Design the winding key of a tin toy. It pushes on by hand, stays on while the toy walks, and pulls off again.

Measure outward from the outer face of the toy's side. The arbor has a 2.5 mm square, 3.2 mm over its corners, from -9.5 to -0.7 mm, with a point 0.95 mm long at its end. The key reaches it through a 6.5 mm hole in the side; moving parts inside leave about the same room. Outside, a loose arm swings across the key's axis and fills the space from 5 to 10.5 mm. The wings must turn beyond it. The packed toy leaves room up to 35 mm.

Full winding takes 80 N mm from thumb and finger. It is handled often, indoors. 50,000 a year.

A blind square socket, a slim shank and thin wings in one piece suit zinc die casting. The die parts in the plane of the wings, and a slide forms the socket.

The socket is 2.7 mm square at the mouth and tapers 1 degree a side. It narrows to 2.5 mm at a depth of 5.7 mm, so the square behind the arbor's point wedges by the time the key is pushed on to 7.5 mm; at 9 mm deep it never bottoms. The taper is also the slide's draft. A countersink finds the pointed arbor.

The shank is 4.2 mm square with rounded corners, under 5 mm over them, and so turns freely in the 6.5 mm hole. Shank and neck are 22 mm long together. Pushed home, the wings start 13.8 mm out, 3.3 mm beyond the arm, and end at 26.8 mm.

The wings span 29 mm. Their lobes are centred 19.5 mm apart, so full winding takes 80/19.5 = 4.1 N from each finger. The neck thins gradually from 2.8 mm to the wings' 1.2 mm.

The model, in CadQuery:

```python
"""Key. One die casting, parted in the plane of its wings.

z runs outward from the mouth of the socket, which lies 8.2 mm inside the outer face of the toy's side when the key is pushed home.
"""

from math import cos, radians, sin, tan
import cadquery as cq

SOCKET, SOCKET_L, SOCKET_R, SOCKET_DRAFT, SOCKET_LEAD = 2.7, 9, 0.4, 1, 0.35  # its taper wedges on the usual 2.5 mm square of toy motors
KEY_T, SHANK_W, SHANK_L, SHANK_R, SHANK_DRAFT = 1.2, 4.2, 18, 1.2, 2
KEY_NECK_W, KEY_NECK_L = 3.5, 4
KEY_NECK_T, KEY_TAPER = 2.8, 3.5  # the neck thins into the wings
WING_SPAN, WING_L, WING_LOBE, WING_NOTCH, WING_R = 29, 13, 9.5, 3.5, 1.5
LOBE_ARC = (-65, 45, 150)  # start, a point between and end, about the middle of the lobe


def polar(radius, angle):
    return cq.Vector(radius * cos(radians(angle)), radius * sin(radians(angle)))


def wing_outline():
    """Across the key (x) and along it (y), from the end of the shank."""
    neck, end = SHANK_L + KEY_NECK_L, SHANK_L + KEY_NECK_L + WING_L
    lobe = cq.Vector((WING_SPAN - WING_LOBE) / 2, end - WING_LOBE / 2)
    shoulder, tip, hollow = (lobe + polar(WING_LOBE / 2, angle) for angle in LOBE_ARC)
    flank, notch = polar(1, LOBE_ARC[-1] + 90), end - WING_NOTCH
    corner = hollow + flank * ((notch - hollow.y) / flank.y)
    setback = WING_R * tan(radians(LOBE_ARC[-1] - 90) / 2)  # from the corner to the ends of its rounding
    rounding = corner - flank * setback
    return (
        cq.Workplane("YZ")
        .moveTo(0, SHANK_L)
        .lineTo(KEY_NECK_W / 2, SHANK_L)
        .lineTo(KEY_NECK_W / 2, neck)
        .lineTo(shoulder.x, shoulder.y)
        .threePointArc((tip.x, tip.y), (hollow.x, hollow.y))
        .lineTo(rounding.x, rounding.y)
        .tangentArcPoint((corner.x - setback, notch), relative=False)
        .lineTo(0, notch)
        .mirrorY()
    )


def socket_core():
    bottom = SOCKET - 2 * SOCKET_L * tan(radians(SOCKET_DRAFT))

    def frustum(mouth, depth):
        low, high = (cq.Sketch().rect(across, across).vertices().fillet(SOCKET_R) for across in (mouth, bottom))
        return cq.Workplane("XY").placeSketch(low, high.moved(cq.Location((0, 0, depth)))).loft(ruled=True)

    return frustum(SOCKET, SOCKET_L).union(frustum(SOCKET + 2 * SOCKET_LEAD, 2 * SOCKET_LEAD))


half, neck = SHANK_W / 2, SHANK_L + KEY_NECK_L
drafted = half * (1 - tan(radians(SHANK_DRAFT)))
shank = (
    cq.Workplane("XY")
    .polyline([(half, -drafted), (half, drafted), (0, half), (-half, drafted), (-half, -drafted), (0, -half)])
    .close()
    .extrude(SHANK_L)
    .edges("|Z and (<X or >X)")
    .fillet(SHANK_R)
)

wings = wing_outline().extrude(KEY_T / 2, both=True)

side = [(KEY_NECK_T / 2, SHANK_L), (KEY_NECK_T / 2, neck), (KEY_T / 2, neck + KEY_TAPER)]
taper = (
    cq.Workplane("XZ")
    .polyline(side + [(-x, z) for x, z in reversed(side)])
    .close()
    .extrude(KEY_NECK_W / 2, both=True)
)

result = shank.union(wings).union(taper).cut(socket_core())
```
